This member is fixed to the side of a 35 kg server and runs on balls inside a rack slide. x runs forward from the rear post with the slide closed, y from the midline, z from the server's side.

- Server: standoffs (head 6.5 mm, neck 4) seat at x = 133, 151.5, 393.5 and 569, entering 9 mm further forward; M4 screws at 353 and 427.
- 2.5 mm balls run outside it at y = ±11.36, z = 4.2. Right out they press with 162 N near x = 62 and 334 N near x = 194.
- It is fed by hand, rear end first, into a mouth 21.8 mm wide.
- Flush on the server's side: 2.4 mm tails at (115.8, −2), (209.4, 3.5), (233.4, 3.5), (298, 0), (323, 0), (478, 0), (524, 0), (601, −6); 4 mm tails at (195.9, 0), (246.9, 0); 2 mm rivets at (535, −2), (539, 2).
- Lugs slide 4.5 mm forward in it: one 8.5 × 7.7 from x = 268; two 13.5 × 2.7 from x = 485, y = ±3.5.
- Room: x = 15 to 618, z up to 5.8.
- 120,000 a year.

The two ball groups bend the member on edge by up to 162 N × 132 mm = 21 N m, and the races must be straight over the whole length. I roll form it from 1.2 mm S355 strip and zinc plate it. One constant section then gives web and both races, with a race radius of 1.3 mm round the 2.5 mm balls. It stands 5.6 mm high.

The keyholes, screw holes and lug windows are punched in the flat strip before forming. The keyholes are 7 mm at the entry and 4.2 mm at the neck, and the screw holes 4.5 mm. There is one more 4.5 mm hole at x = 221. The lug windows are 13 and 18 mm long, each 4.5 mm longer than its lug, so their ends stop the travel.

Rivet holes are countersunk on the server's side, so the tails finish flush and the server lies flat.

The rear end tapers over 12 mm from an 11 mm wide nose, which finds the 21.8 mm mouth without careful aiming.

The part in FreeCAD (millimetres):

```python
"""Inner member."""

from math import asin, cos, degrees, radians, sin
import FreeCAD as App
import Part
from FreeCAD import Vector

MEMBER_T = 1.2
BALL_D, RACE_R, BALL_Z = 2.5, 1.3, 4.2
SEAT = RACE_R - BALL_D / 2  # each race is set in by this; a slide is gauged and takes the grade of ball that runs without play
HEM_R, HEM_WRAP = 0.96, 30
OUTER_ROW = 17.25
INNER_ROW = OUTER_ROW + 2 * SEAT - 2 * (RACE_R + MEMBER_T + HEM_R) * cos(radians(HEM_WRAP))
INNER_X = (25.5, 609.5)
MID_STROKE, INNER_STROKE = 268, 372
WINDOW_X, WINDOW = 379, (12, 7.5)
NOSE_L, NOSE_W = 12, 11  # the inner member's rear end tapers, to find the mouth
KEYHOLES, KEY_L, KEY_NECK, KEY_HEAD = (133, 151.5, 393.5, 569), 9, 4.2, 7  # standoffs: neck 4, head 6.5
SIGHT_HOLE, SCREW_HOLES, SCREW_HOLE_D = 221, (353, 427), 4.5  # M4 into the chassis; heads of 8 x 3.1 pass everything
INNER_WINDOW_X, INNER_WINDOW = 274.5, (13, 8)
INNER_SLOT_X, INNER_SLOT_Y, INNER_SLOT = 494, 3.5, (18, 3)
FIN_X = 593
FIN_L = 12
FIN_Y = 5.4
LOCK_PLAY = 0.8
LOCK_X = FIN_X - INNER_STROKE + LOCK_PLAY / 2
PAWL_X = 25.5
BOW_X = 12
BOW_Y = 3.5
STOP_D = 4
CLOSING_PIN = (FIN_X + FIN_L / 2 + STOP_D / 2, -FIN_Y - MEMBER_T / 2)
DISCONNECT_POST, LINK_POST, LOCKOUT_POSTS = 298, 323, (478, 524)
CHASSIS_LEAF_X, CHASSIS_LEAF_RIVETS = 537, [(-2, -2), (2, 2)]
TAB_L = 3.5
TAB_X = WINDOW_X - WINDOW[0] / 2 + TAB_L
CATCH_ARM = 22
CATCH_X = TAB_X - MID_STROKE + LOCK_PLAY - CATCH_ARM
TRIP_PIN = (CATCH_X + 28.5, -STOP_D / 2)
SMALL_HOLE = 2.1
SMALL_SINK = 3.3
TAIL_HOLE = 2.5
TAIL_SINK = 3.5
AXLE_TAIL_HOLE = 4.1
AXLE_SINK = 5.4
SIDES = (-1, 1)


def polar(centre, radius, angle):
    return (centre[0] + radius * cos(radians(angle)), centre[1] + radius * sin(radians(angle)))


def layer(depth, radius=1, wrap=35):
    """Points of one layer of the bent wall, so deep from its underside: a flat run, the bend up, then the race."""
    reach = RACE_R + MEMBER_T + radius
    lean = degrees(asin((BALL_Z - MEMBER_T - radius) / reach))
    ball = (INNER_ROW + SEAT, BALL_Z)
    bend = (ball[0] - reach * cos(radians(lean)), MEMBER_T + radius)
    bend_r, race_r = radius + MEMBER_T - depth, RACE_R + depth
    return [
        (0, depth),
        (bend[0], depth),
        polar(bend, bend_r, (lean - 90) / 2),
        polar(bend, bend_r, lean),
        polar(ball, race_r, 180 + (lean - wrap) / 2),
        polar(ball, race_r, 180 - wrap),
    ]


def layer_edges(x, points):
    """The flat run, the bend and the race of one layer, in the section at x."""
    p = [Vector(x, y, z) for y, z in points]
    return [
        Part.LineSegment(p[0], p[1]).toShape(),
        Part.Arc(p[1], p[2], p[3]).toShape(),
        Part.Arc(p[3], p[4], p[5]).toShape(),
    ]


def channel(x0, x1):
    """A symmetric section from its half."""
    right, left = layer(0), layer(MEMBER_T)
    lip = Part.LineSegment(Vector(x0, *right[5]), Vector(x0, *left[5])).toShape()
    middle = Part.LineSegment(Vector(x0, *left[0]), Vector(x0, *right[0])).toShape()
    outline = Part.Wire(layer_edges(x0, right) + [lip] + layer_edges(x0, left)[::-1] + [middle])
    half = Part.Face(outline).extrude(Vector(x1 - x0, 0, 0))
    return half.fuse(half.mirror(Vector(0, 0, 0), Vector(0, 1, 0))).removeSplitter()


PAWL_RIVETS = [(LOCK_X + s * PAWL_X, 0) for s in SIDES]
INNER_POSTS = [(LOCK_X + s * BOW_X, BOW_Y) for s in SIDES] + [(x, 0) for x in (DISCONNECT_POST, LINK_POST, *LOCKOUT_POSTS)]
LEAF_RIVETS = [(CHASSIS_LEAF_X + x, y) for x, y in CHASSIS_LEAF_RIVETS]
INNER_SINKS = [(LEAF_RIVETS, SMALL_HOLE, SMALL_SINK), (INNER_POSTS + [TRIP_PIN, CLOSING_PIN], TAIL_HOLE, TAIL_SINK), (PAWL_RIVETS, AXLE_TAIL_HOLE, AXLE_SINK)]


def slot(x, y, length, width):
    """A punch with round ends, centred on x, y; the length is overall."""
    r = width / 2
    a = length / 2 - r
    outline = [
        Part.LineSegment(Vector(x - a, y - r, 0), Vector(x + a, y - r, 0)),
        Part.Arc(Vector(x + a, y - r, 0), Vector(x + a + r, y, 0), Vector(x + a, y + r, 0)),
        Part.LineSegment(Vector(x + a, y + r, 0), Vector(x - a, y + r, 0)),
        Part.Arc(Vector(x - a, y + r, 0), Vector(x - a - r, y, 0), Vector(x - a, y - r, 0)),
    ]
    return Part.Face(Part.Wire([c.toShape() for c in outline])).extrude(Vector(0, 0, MEMBER_T))


def inner_punches():
    length, width = INNER_WINDOW
    window = Part.makeBox(length, width, MEMBER_T, Vector(INNER_WINDOW_X - length / 2, -width / 2, 0))
    window = window.makeFillet(1, [e for e in window.Edges if e.BoundBox.ZLength > MEMBER_T / 2])
    punches = [window]
    for x in KEYHOLES:
        punches.append(slot(x + KEY_L / 2, 0, KEY_L + KEY_NECK, KEY_NECK))
        punches.append(Part.makeCylinder(KEY_HEAD / 2, MEMBER_T, Vector(x + KEY_L, 0, 0)))
    for x in (SIGHT_HOLE, *SCREW_HOLES):
        punches.append(Part.makeCylinder(SCREW_HOLE_D / 2, MEMBER_T, Vector(x, 0, 0)))
    for s in SIDES:
        punches.append(slot(INNER_SLOT_X, s * INNER_SLOT_Y, *INNER_SLOT))
    return punches


def point_along(edges, distance):
    """Position and direction so far along a run of lines and arcs."""
    edges = list(edges)
    while len(edges) > 1 and distance > edges[0].Length:
        distance -= edges.pop(0).Length
    edge = edges[0]
    u = edge.FirstParameter + (edge.LastParameter - edge.FirstParameter) * distance / edge.Length
    return edge.valueAt(u), edge.tangentAt(u)


def nose_corner():
    """What a slanted cut in the flat strip takes from one side of the rolled section."""
    past = 0.5
    middle = layer(MEMBER_T / 2)
    x = INNER_X[0] - 1
    line = layer_edges(x, middle)
    line.append(Part.LineSegment(Vector(x, *middle[5]), Vector(x, *polar(middle[5], past, 55))).toShape())
    length = sum(edge.Length for edge in line)
    sections = []
    for across in (5 + (length - 5) * i / 16 for i in range(17)):
        at, way = point_along(line, across)
        cut = NOSE_L * (across - NOSE_W / 2) / (length - past - NOSE_W / 2)
        along = Vector(cut + 1, 0, 0)
        up = way.cross(Vector(1, 0, 0)) * (1.5 * MEMBER_T / 2)
        sections.append(Part.makePolygon([at - up, at - up + along, at + up + along, at + up, at - up]))
    return Part.makeLoft(sections, True, True)


corner = nose_corner()
part = channel(*INNER_X).cut(corner).cut(corner.mirror(Vector(0, 0, 0), Vector(0, 1, 0))).cut(inner_punches())

# the rivet holes are sunk from the underside
sinks = []
for places, hole, sink in INNER_SINKS:
    for x, y in places:
        sinks.append(Part.makeCylinder(hole / 2, 2, Vector(x, y, 0)))
        sinks.append(Part.makeCone(sink / 2, 0, sink / 2, Vector(x, y, 0)))
part = part.cut(sinks)

result = part.removeSplitter()
Part.show(result)
```
